Inside a patrol robot, loose leads must not fall into the two drive chains on each side. This cover lies over them on two steel cross members, which have M4 threads 450 mm apart; take the midpoint between these threads as the datum. The battery tray's side stands 30 mm inboard and the hull wall 29.5 mm outboard. The tray ends 242 mm from the datum; past it, the chains lie open up to the steel rail of the axle bearings, which stands 39 to 43 mm inboard and lower than the cover. With the motor at its highest setting, the chains rise to 14.5 mm below the mounting plane, right at the datum, and they fall away toward both ends, where they run round the sprockets of the wheel axles and reach 318 mm from the datum. A stray lead may press with 5 N. It is dry inside, with some chain oil. Two go into each robot, 200 a year.

A light strip that spans 450 mm is enough, as only stray leads touch it. It is laser-cut from 1.5 mm 5052 and folded at both ends; bare aluminium does in a dry hull. The 54 mm width leaves 3 mm to the tray and 2.5 mm to the wall, too little for a lead over 3 mm thick to slip through. In the middle, 5 N bends it by 5 × 450³/(48 × 70,000 × 15.2) = 9 mm, and its own weight by about 1 mm, so it stays off the chains even at their highest. The ends run 90 mm past the screws and then drop by 25 mm at 45°, so that a lead hanging over them turns by 45° on a bend, and by as much again on the cut edge, which is rounded to 0.5 mm. With only 30 mm past the screws, the cover would end 280 mm from the datum and leave the last 38 mm of each chain open, where a loose lead can fall in; with 90 mm, the ends reach 340 mm, 22 mm beyond the chains. There, 5 N bends an end down by at most 5 × 115² × (450 + 115)/(3 × 70,000 × 15.2) = 12 mm, while the chains past the tray run over 90 mm below the mounting plane. Past the tray, the inner side is open too: a width of 54 mm would leave 39 − 27 = 12 mm to the rail, enough for a lead to drop onto a chain. From 245 mm to its ends, the cover is therefore 20 mm wider inboard, which takes it 4 mm past the rail, and its inboard edges there are rounded to 0.5 mm as well. Both ends are alike, so one shape serves both sides of the robot: on the left it is turned round. Both M4 screws have 5.5 mm holes for the spread of the welded hull.

CAD program (FreeCAD, mm):

```python
"""Chain guard."""

import math

import FreeCAD as App
import Part
from FreeCAD import Vector

SKIN = 1.5
BEND_R = 2
CLEAR = {2: 2.4, 2.5: 2.9, 3: 3.4, 4: 4.5, 5: 5.5, 6: 6.6, 8: 9}
CROSS_Y = 225
GUARD_W = 54
WIDE_Y, WIDER = 245, 20  # past the tray, the cover reaches inboard over the rail
EDGE_R = 0.5  # where leads may hang over a cut edge


def both_ends(points):
    """A line of (y, z) points and its mirror image, from -y to +y."""
    return [(-y, z) for y, z in points[::-1]] + list(points)


def offset_line(points, distance):
    """The line that runs at this distance to the left of the points."""
    n = [Vector(0, a.z - b.z, b.y - a.y).normalize() for a, b in zip(points, points[1:])]
    return [q + (u + v) * (distance / (1 + u.dot(v))) for q, u, v in zip(points, n[:1] + n, n + n[-1:])]


def rounded(points, radii):
    """The edges of a line through the points, with an arc at each bend."""
    edges, start = [], points[0]
    for a, b, c, r in zip(points, points[1:], points[2:], radii):
        u, v = (a - b).normalize(), (c - b).normalize()
        half = u.getAngle(v) / 2
        first, last = b + u * (r / math.tan(half)), b + v * (r / math.tan(half))
        middle = b + (u + v).normalize() * (r / math.sin(half) - r)
        edges += [Part.LineSegment(start, first).toShape(), Part.Arc(first, middle, last).toShape()]
        start = last
    return edges + [Part.LineSegment(start, points[-1]).toShape()]


def folded(points, thickness, radius=BEND_R):
    """The section of a bent strip: one face follows the points, and the sheet lies to their left."""
    points = [Vector(0, y, z) for y, z in points]
    other = offset_line(points, thickness)
    turns_left = [(b - a).cross(c - b).x > 0 for a, b, c in zip(points, points[1:], points[2:])]
    edges = rounded(points, [radius + thickness * left for left in turns_left])
    edges.append(Part.LineSegment(points[-1], other[-1]).toShape())
    edges += rounded(other[::-1], [radius + thickness * (not left) for left in turns_left[::-1]])
    edges.append(Part.LineSegment(other[0], points[0]).toShape())
    return Part.Face(Part.Wire(edges))


# Inboard is -x, as on the robot's right side; on the left the cover is turned round
section = folded(both_ends([(CROSS_Y + 90, 0), (CROSS_Y + 115, -25)]), SKIN)
section.translate(Vector(-GUARD_W / 2 - WIDER, 0, 0))
guard = section.extrude(Vector(GUARD_W + WIDER, 0, 0))

# room for the tray
guard = guard.cut(Part.makeBox(WIDER + 1, 2 * WIDE_Y, 10, Vector(-GUARD_W / 2 - WIDER - 1, -WIDE_Y, -5)))

inboard = sorted(guard.Faces, key=lambda f: f.CenterOfMass.x)[:2]
lengthways = sorted(guard.Faces, key=lambda f: f.CenterOfMass.y)
rims = [edge for face in (*inboard, lengthways[0], lengthways[-1]) for edge in face.Edges]
guard = guard.makeFillet(EDGE_R, [e for e in guard.Edges if any(e.isSame(rim) for rim in rims)])

for y in (-CROSS_Y, CROSS_Y):
    guard = guard.cut(Part.makeCylinder(CLEAR[5] / 2, 14, Vector(0, y, -7)))

result = guard
Part.show(result)
```
